A profile rail on a machine bed needs a straight edge to be pushed against before its screws are tightened. The datum is the line of the rail's screws. The rail is 28 mm wide and 3760 mm long. It lies on a mild steel pad whose edge on this side is 25 mm from the line.

The pad is still unmachined when your piece goes on. Afterwards the rail's seat is ground 0.5 mm deep and your edge is ground in the same set-up, with 0.5 mm at most to come off. The guide blocks overhang the rail by 16 mm and pass 6 mm above the ground seat.

Worst side load is 2150 N, through one block 98 mm long. Two per machine, 300 a year.

The edge must be low enough for the guide blocks and still leave room to fix it. I use 8 x 3 mm flat bar in S235, sawn to the rail's 3760 mm and stitch-welded to the pad, which is of weldable steel too.

Grinding takes 0.5 mm off the face and leaves 7.5 mm of width. The face then stands 14 mm from the screw line, exactly at the rail's side. With the seat ground 0.5 mm into the pad, the top is 3.5 mm above it, so the blocks clear it by 2.5 mm.

Behind the bar 3.5 mm of pad remains for the weld beads, which have to stay low, since the blocks sweep over them too. The load presses on about 98 x 3 mm, which is 7 MPa.

CAD program (build123d, mm):

```python
"""Y rail shoulder. The datum edge of a rail or rack, stitch welded to its pad before both are ground.

Drawn as ground. y = 0 is the ground face, with the line of the rail's screws at y = 14; z = 0 is the pad's unground top, 0.5 above the ground seat.
"""

from build123d import *

def both(size, middle=0):
    return middle - size, middle + size


Y_RAIL_LENGTH = 3760
X_RAIL_LENGTH = 1800
Y_RACK_LENGTH = 3260
X_RACK_LENGTH = 1700
SEAT_STOCK = 0.5
SHOULDER = (8, 3)
SHOULDERS = {"Y rail shoulder": ("Rail pad", Y_RAIL_LENGTH), "Y rack shoulder": ("Rack pad", Y_RACK_LENGTH),
             "X rail shoulder": ("X rail pad", X_RAIL_LENGTH), "X rack shoulder": ("X rack pad", X_RACK_LENGTH)}


def block(xs, ys, zs, mode=Mode.ADD):
    low, high = zip(*map(sorted, (xs, ys, zs)))
    with Locations(low):
        Box(*(b - a for a, b in zip(low, high)), align=Align.MIN, mode=mode)


name = "Y rail shoulder"

with BuildPart() as shoulder:
    block(both(SHOULDERS[name][1] / 2), (SEAT_STOCK - SHOULDER[0], 0), (0, SHOULDER[1]))

result = shoulder.part
```
